Twelve coils are needle-wound straight onto the teeth of a motor's core, and at each end of a tooth something must carry the wire over the iron's edge. The tooth is 15 mm wide and runs from 55 to 71.5 mm from the shaft's axis; its neighbours stand 30 degrees away. At its tip it widens to a shoe, about 24 mm wide, which reaches in to the bore at radius 53. A hole of 2.6 mm lies on its centre line at radius 74. Slot linings 0.25 mm thick stand 3 mm out of the core along both flanks. The coil is 68 turns of 1.2 mm wire in nested layers, and the 3.6 mm needle passes between neighbouring coils. At one end, a wiring board must rest 15 mm above the core's face. Hot epoxy is poured over everything, and the winding runs at about 125 °C. That makes 144,000 pieces a year.

Wire tension, potting and 125 °C call for a stiff, heat-proof plastic, and 144,000 a year for a mould: PPS with 40% glass.

A saddle 5 mm high lifts the wire clear of the 3 mm linings, and its top edges have a 2 mm radius so that the wire bends without a kink. It is 14.9 mm wide at its foot, to fit between the linings. Two cheeks, 1.5 mm thick at the foot, hold the coil's ends. They rise 15 mm, so the wiring board rests on them. The inner cheek is 23.1 mm wide at its foot and the outer 32.9 mm, which leaves about 5 mm between neighbours for the needle.

The saddle is hollowed from below on both sides of a middle rib, with 1.8 mm walls, so it cools evenly. Inside corners have 0.7 mm fillets, but for the peg's root: that is sharp, because a fillet there would catch on the hole's rim and hold the foot off the core. A 2.5 mm peg on a small foot behind the outer cheek locates the piece until the coil ties it down.

The part in CadQuery (millimetres):

```python
"""Tooth insulator. It stands on the tooth on +x, whose end face is z = 0, between the cuffs of two liners."""

import math
import cadquery as cq

LEAD_IN = 0.5
TOOTH_W = 15
SHOE_R = 55
YOKE_R = 71.5
CUFF = 3
INSULATOR_PLAY, SADDLE_EDGE, SADDLE_WALL, PEG_R, PEG_D, PEG_L = 0.05, 2, 1.8, 74, 2.5, 3
INSULATOR_FILLET = 0.7  # half the cheeks' wall; the liners' cuffs and the first turn of wire pass clear of it
SADDLE_T, CHEEK_T, CHEEK_H, CHEEK_LEAN, CHEEK_HALF = CUFF + SADDLE_EDGE, 1.6, 15, 0.2, (11.6, 16.5)


def lean(depth, degrees):
    return depth * math.tan(math.radians(degrees))


def pad(x, y, inset, corner):
    """A rounded rectangle over the ranges x and y, drawn in by inset all round."""
    return (
        cq.Sketch()
        .rect(x[1] - x[0] - 2 * inset, y[1] - y[0] - 2 * inset)
        .vertices()
        .fillet(corner)
    )


def block(x, y, height, bottom, top):
    """A block over the ranges x and y, drawn in by bottom at z = 0 and by top at the height."""
    length, width = x[1] - x[0], y[1] - y[0]
    return (
        cq.Workplane("XY", origin=(sum(x) / 2, sum(y) / 2, 0))
        .rect(length - 2 * bottom, width - 2 * bottom)
        .workplane(offset=height)
        .rect(length - 2 * top, width - 2 * top)
        .loft(ruled=True)
    )


def peg(d, high):
    """A moulded locating peg with a lead-in, hanging from z = 0 at PEG_R."""
    return (
        cq.Workplane("XZ", origin=(PEG_R, 0, 0))
        .polyline([(0, 0), (d / 2, 0), (d / 2 - 0.02, LEAD_IN - high), (d / 2 - 0.3, -high), (0, -high)])
        .close()
        .revolve(360, (0, 0, 0), (0, 1, 0))
    )


CHEEKS = list(zip(((SHOE_R - CHEEK_T, SHOE_R), (YOKE_R, YOKE_R + CHEEK_T)), CHEEK_HALF))
PEG_FOOT = ((YOKE_R + CHEEK_T / 2, PEG_R + PEG_D / 2 + INSULATOR_PLAY), (-PEG_D, PEG_D))

flank, start, end = TOOTH_W / 2 - INSULATOR_PLAY, SHOE_R - CHEEK_T / 2, YOKE_R + CHEEK_T / 2
top = flank - lean(SADDLE_T, 1)
insulator = (
    cq.Workplane("YZ", origin=(start, 0, 0))
    .polyline([(-flank, 0), (flank, 0), (top, SADDLE_T), (-top, SADDLE_T)])
    .close()
    .extrude(end - start)
    .edges("|X and >Z")
    .fillet(SADDLE_EDGE)
)
for span, half in CHEEKS:  # they hold the coil's end, and the wiring board lies on them
    insulator = insulator.union(block(span, (-half, half), CHEEK_H, INSULATOR_PLAY, CHEEK_LEAN))
insulator = insulator.union(block(*PEG_FOOT, CHEEK_T, 0, lean(CHEEK_T, 1)))

for face, half in ((SHOE_R, flank), (YOKE_R, flank), (YOKE_R + CHEEK_T, PEG_D)):  # where the saddle and the peg's foot meet the cheeks
    roots = cq.selectors.BoxSelector(
        (face - CHEEK_LEAN, -half, CHEEK_LEAN), (face + CHEEK_LEAN, half, SADDLE_T + CHEEK_LEAN)
    )
    insulator = insulator.edges(roots).fillet(INSULATOR_FILLET)

# the saddle is cored out on both sides of a rib
core_x, core_y, core_h = (SHOE_R, YOKE_R), (SADDLE_WALL / 3, flank - SADDLE_WALL), SADDLE_T - SADDLE_WALL
inset = lean(core_h, 2)
core = (
    cq.Workplane("XY")
    .placeSketch(
        pad(core_x, core_y, 0, 1),
        pad(core_x, core_y, inset, 1 - inset).moved(cq.Location(cq.Vector(0, 0, core_h))),
    )
    .loft(ruled=True)
    .faces(">Z")
    .edges()
    .fillet(INSULATOR_FILLET)
    .translate((sum(core_x) / 2, sum(core_y) / 2, 0))
)
insulator = insulator.cut(core).cut(core.mirror("XZ"))

result = insulator.union(peg(PEG_D, PEG_L))
```
